An arm holds one motor of a quadcopter out from the body, and 8,000 are needed a year. From the motor's axis, the motor takes four M3 screws on a 19 mm circle at 45° to the arm, and a key must reach the screw at its centre from below. The root is clamped between two plates whose edges begin about 108 mm inward; M3 screws cross it 116.8 mm inward on the centre line and 134.5 mm inward, 9 mm to one side, while a third, 140.9 mm inward and 0.4 mm to the same side, must stay in place when the arm is changed. Four roots meet at the body's centre, 162.4 mm inward, two of them mirrored. The rotor lifts with 22 N, and landings on grass and grit knock the tip. Along the top lie a 10 mm wire sleeve, from 19.5 mm inward, and an 11.6 mm connector at 83.5 mm. The workshop can't cut carbon fibre.

Bending at the root sets the section. I choose 5 mm phenolic laminate, routed and chamfered 0.5 mm on both faces. At the outer screw the arm is 16.7 mm wide, less a 3.2 mm hole, so 22 N × 117 mm over 55 mm³ gives 47 MPa, about half the laminate's bending strength. It still bends about 9 mm at full thrust, which needs a flight test.

The width tapers to about 11 mm near the motor, just enough for the wire sleeve. Beyond the motor, a pointed nose with a lightening window reaches 26.5 mm from the axis and takes knocks before the motor does. An 8 mm hole lets the key through.

The root has a 3.4 mm fork, open inwards, round the third screw. This screw clamps the root too, so with the other two out and this one eased half a turn, the arm slides away. Since both faces are alike, turning the arm over gives the mirrored hand, and one piece serves all four corners.

The part in CadQuery (millimetres):

```python
"""Arm."""

import math
import cadquery as cq

M3_CLEAR = 3.2
ARM_T = 5
MOTOR_X, MOTOR_Y, ARM_ANGLE = 105.5, 123.5, 50
MIDDLE_POST = (26, 14.7)
STACK_PITCH = 30.5  # standard flight stack pattern
STACK_POST = (STACK_PITCH / 2, STACK_PITCH / 2)
ARM_BOLT = (30.5, 34)
CORNER_R = 2
MOTOR_PCD = 19  # standard motor foot, four M3
ARM_CHAMFER, ARM_SHAFT_HOLE, ARM_SEAM = 0.5, 8, 0.05
ARM_TIP = (31.5, 0, 4)
ARM_PAD = [(7, 12.2, 4.4), (0, 9.2, 5), (-9.5, 12.6, 4), (-12.3, 5.3, 3)]
ARM_WINDOW = [(24.5, 0, 1.5), (14.5, 4.7, 1.5), (10.5, 0, 1.5), (14.5, -4.7, 1.5)]
ARM_ROOT = [(9.7, 23), (ARM_SEAM, 23), (ARM_SEAM, 10), (10, ARM_SEAM), (19, ARM_SEAM), (31, 12), (31, 21)]  # in the frame's plan; the four roots butt
ARM_FORK_W, ARM_FORK_L, ARM_FORK_R = 3.4, 20, 1  # the root slides off the stack screw, which is eased but stays in; only two screws come out


def outline(corners, radius=CORNER_R):
    """A polygon with round corners; a corner (x, y, r) has a radius of its own."""
    points = [cq.Vector(c[0], c[1], 0) for c in corners]
    path = cq.Workplane("XY")
    for k, corner in enumerate(corners):
        here, r = points[k], corner[2] if len(corner) > 2 else radius
        back = (points[k - 1] - here).normalized()
        on = (points[(k + 1) % len(points)] - here).normalized()
        half = back.getAngle(on) / 2
        start, end = here + back * (r / math.tan(half)), here + on * (r / math.tan(half))
        middle = here + (back + on).normalized() * (r / math.sin(half) - r)
        path = path.lineTo(start.x, start.y) if k else path.moveTo(start.x, start.y)
        path = path.threePointArc((middle.x, middle.y), (end.x, end.y))
    return path.close()


def flipped(corners):
    return [(x, -y, *r) for x, y, *r in reversed(corners)]


def on_arm(x, y):
    """A place of the frame's plan as the rear right arm sees it."""
    dx, dy, a = x - MOTOR_X, y - MOTOR_Y, math.radians(ARM_ANGLE)
    return dx * math.cos(a) + dy * math.sin(a), dy * math.cos(a) - dx * math.sin(a)


fork_x, fork_y = on_arm(*STACK_POST)
fork = (
    cq.Workplane("XY")
    .center(fork_x - ARM_FORK_L / 2, fork_y)
    .slot2D(ARM_FORK_L + ARM_FORK_W, ARM_FORK_W)
    .extrude(ARM_T, both=True)
)
window = outline(ARM_WINDOW).extrude(ARM_T, both=True)

arm = (
    outline([ARM_TIP, *ARM_PAD, *[on_arm(*c) for c in ARM_ROOT], *flipped(ARM_PAD)])
    .extrude(ARM_T / 2, both=True)
    .cut(fork)
    .edges("|Z")
    .filter(lambda e: e.Center().x < fork_x - 1 and abs(e.Center().y - fork_y) < ARM_FORK_W / 2 + 0.01)
    .fillet(ARM_FORK_R)
    .cut(window)
    .faces("|Z")
    .edges()
    .chamfer(ARM_CHAMFER)
)

result = (
    arm.faces(">Z")
    .workplane(origin=(0, 0, 0))
    .pushPoints([(0, 0)])
    .hole(ARM_SHAFT_HOLE)
    .polarArray(MOTOR_PCD / 2, 45, 360, 4)
    .hole(M3_CLEAR)
    .pushPoints([on_arm(*p) for p in (MIDDLE_POST, ARM_BOLT)])
    .hole(M3_CLEAR)
)
```
